The left wing of a drone has 0.8 mm plywood skins that can't be bent round its nose. This piece forms the inner part of that nose, from the root, 180 mm from the centre line, toward the tip. The whole nose runs to 928 mm, swept back 36°, and the shop's printing chamber is 400 mm high. An outer length continues it. The chord is 448 mm at the root and 322 mm at 554 mm out. The skins start at 3.6% of the chord and must lie flush. Spars and ribs bear the wing's bending, so air pressure of 250 Pa and knocks in handling remain. Forty are needed a year.

A nose with a changing curve suits powder-printed PA12, which needs no form. The full 748 mm won't fit the chamber, so it is spliced at 554 mm out, which makes this length about 374 mm tall when it stands on its root.

The outer surface is the wing's own as far as the skins. There it steps down by 0.9 mm, for 0.8 mm of plywood and 0.1 mm of glue, so that the joint is flush. The lap goes on to 7.3% of the chord, about 17 mm wide at the root and 12 mm at the splice, which gives the glue a broad face.

Walls of 0.9 mm are enough for air pressure and keep it light. A 1.2 mm web closes the splice end and gives the outer length a face to be bonded to. The root end and back stay open, so loose powder falls out.

The part in CadQuery (millimetres):

```python
"""Left inner nose: the inner of the nose's two printed lengths, each of which ends in a web at the splice.

Drawn as it lies in the wing: x forward, with the root's leading edge at 364; y from the centre line toward the left tip; z up from the chord plane.
"""

import math
import cadquery as cq

SIDES = (1, -1)  # upper, lower
BOND = 0.1  # glue line
ROOT_Y, ROOT_LE, ROOT_TE = 180, 364, -84  # y, and x of the leading and trailing edge
TIP_Y, TIP_LE, TIP_TE = 940, -188, -380
SKIN, EDGE = 0.8, 0.85  # the skin's wall, half the trailing edge
SKIN_FROM, LAP_TO, NOSE_WALL, NOSE_JOINT = 0.19, 0.27, 0.9, 554  # square roots of the share of the chord where the skins start and their lap ends; y where the leading edge is spliced
FOIL = {1: (2.3, 4.4, 6.0, 6.8, 6.6, 5.2, 2.7), -1: (1.9, 3.2, 3.9, 4.3, 4.3, 3.7, 2.3)}


def curve(values):
    """The natural cubic spline through evenly spaced values, as a function of their index."""
    n = len(values) - 1
    bend = [0.0] * (n + 1)
    for _ in range(20):
        for i in range(1, n):
            bend[i] = (6 * (values[i - 1] - 2 * values[i] + values[i + 1]) - bend[i - 1] - bend[i + 1]) / 4

    def at(s):
        i = min(max(math.floor(s), 0), n - 1)
        b, a = s - i, i + 1 - s
        return a * values[i] + b * values[i + 1] + ((a ** 3 - a) * bend[i] + (b ** 3 - b) * bend[i + 1]) / 6
    return at


def wing_row(y, side):
    out = (y - ROOT_Y) / (TIP_Y - ROOT_Y)
    le, te = ROOT_LE + out * (TIP_LE - ROOT_LE), ROOT_TE + out * (TIP_TE - ROOT_TE)
    return le, te, *(EDGE + h * (le - te) / 100 for h in FOIL[side]), EDGE


def profile(y, side):
    le, te, *heights = wing_row(y, side)
    height = curve([0, *heights])
    return lambda t: cq.Vector(le - (le - te) * t * t, y, height(8 * t))


def normal(y, side, t):
    across = profile(y + 0.1, side)(t) - profile(y - 0.1, side)(t)
    along = profile(y, side)(t + 1e-4) - profile(y, side)(t - 1e-4)
    return across.cross(along).normalized()


def spot(y, side, t, wall=0):
    """The point at t * t of the chord, on the surface or that far inside it."""
    n = normal(y, side, t)
    p = profile(y, side)(t) - cq.Vector(n.x, 0, n.z) * (wall / (n.x ** 2 + n.z ** 2))
    return cq.Vector(p.x, y, side * p.z if t else 0)


def spline(points):
    return cq.Edge.makeSpline(points, parameters=list(range(len(points))))


def nose_section(y, *runs):
    """A wing's nose, cut off square behind. Each run: from, to, and how far under the surface it lies."""
    upper, lower = ([[spot(y, side, t0 + (t1 - t0) * k / 5, wall) for k in range(6)] for t0, t1, wall in runs] for side in SIDES)
    chain = upper + [points[::-1] for points in lower[::-1]]
    return cq.Wire.assembleEdges([*map(spline, chain), *(cq.Edge.makeLine(a[-1], b[0]) for a, b in zip(chain, chain[1:]))])


ends = (NOSE_JOINT - BOND / 2, ROOT_Y + 2 * BOND)
web = 1.2
land, step = SKIN + BOND, SKIN_FROM - 0.002

outside = cq.Solid.makeLoft([nose_section(y, (0, step, 0), (step, LAP_TO, land)) for y in ends])
hollow = cq.Solid.makeLoft([
    nose_section(y - web, (0, step - 0.03, NOSE_WALL), (step - 0.03, LAP_TO + 0.02, land + NOSE_WALL))
    for y in ends
])

result = cq.Workplane(obj=outside).cut(cq.Workplane(obj=hollow))
```
